Design the inner section of the aircraft arm that also carries the satellite mast. Distances run outward from its inner end.

- 0 to 44: bonded in a root block bored 35.1 mm, with a level 5 mm cross pin at 22.
- 68, on top: a steel M6 rivet nut with a 9 mm body, for sheet of 0.5 to 3 mm.
- 134 to 152: a moulded fairing is bonded round it.
- 164, on top: a clamped mast stands here. Its lead comes down in sleeving of 3.3 mm outside diameter.
- 236 to 278: a hinge sleeve bored 35.15 mm, with a shoulder at 278 and a level M3 cross bolt at 248.

The rotor pulls up with 150 N at 678. Two 4.5 mm power leads and a 3 mm signal lead run inside, under the bolts. Rain that gets in must drain, at 188. It works outdoors in spray drift. 200 a year.

Bending governs. The worst place is the rivet nut's hole, on the compressed top side at 68 mm, where the moment is 150 N x 610 mm = 92 N m. With a 35 mm tube of 1.5 mm wall the net section there sees 94 MPa, and the hole's edge roughly three times that, 280 MPa. 6061 would be at its yield; 7075-T6 has about 500 MPa, so I take that.

The piece is drawn tube, sawn to 278 mm and drilled in a jig, which keeps the holes in line with each other. The 5 mm pin hole and the 3.2 mm bolt hole run level through the neutral axis, where they weaken the tube least. The mast's lead gets a hole of only 3.4 mm on top, just over its sleeving. A 5 mm drain is in the underside. The 32 mm bore leaves the leads room below the bolt. Black anodising protects it against the drift.

CAD program (CadQuery, mm):

```python
"""Mast arm tube."""

import cadquery as cq

HINGE_R = 408  # joint face of the fold, from the middle
TUBE_D, TUBE_WALL = 35, 1.5
CROSS_HOLE = 3.2  # for M3 bolts through tubes
DRAIN_D = 5
INSERT_R = 122
INSERT_L = 44
ROOT_PIN_D = 5
ROOT_PIN_X = INSERT_L / 2
PORT_R = 190
RIVNUT_D = 9
INNER_DRAIN_R = 310
SLEEVE_STOP = 8
CROSS_X = 38  # cross bolts
MAST_R = 286
MAST_D = 6
MAST_WALL = 1.3


def across(x, d):
    """A hole along y, through both walls of the tube."""
    return cq.Workplane("XZ", origin=(x, 0, 0)).circle(d / 2).extrude(TUBE_D / 2, both=True)


def upright(x, d, side):
    """A hole along z, through the top (side 1) or bottom (side -1) wall only."""
    return cq.Workplane("XY", origin=(x, 0, 0)).circle(d / 2).extrude(side * TUBE_D / 2)


INNER_TUBE_L = HINGE_R - SLEEVE_STOP - INSERT_R

result = (
    cq.Workplane("YZ")
    .circle(TUBE_D / 2)
    .circle(TUBE_D / 2 - TUBE_WALL)
    .extrude(INNER_TUBE_L)
    .cut(across(HINGE_R - CROSS_X - INSERT_R, CROSS_HOLE))
    .cut(upright(PORT_R - INSERT_R, RIVNUT_D, 1))
    .cut(upright(INNER_DRAIN_R - INSERT_R, DRAIN_D, -1))
    .cut(across(ROOT_PIN_X, ROOT_PIN_D))
    .cut(upright(MAST_R - INSERT_R, MAST_D - 2 * MAST_WALL, 1))
)
```
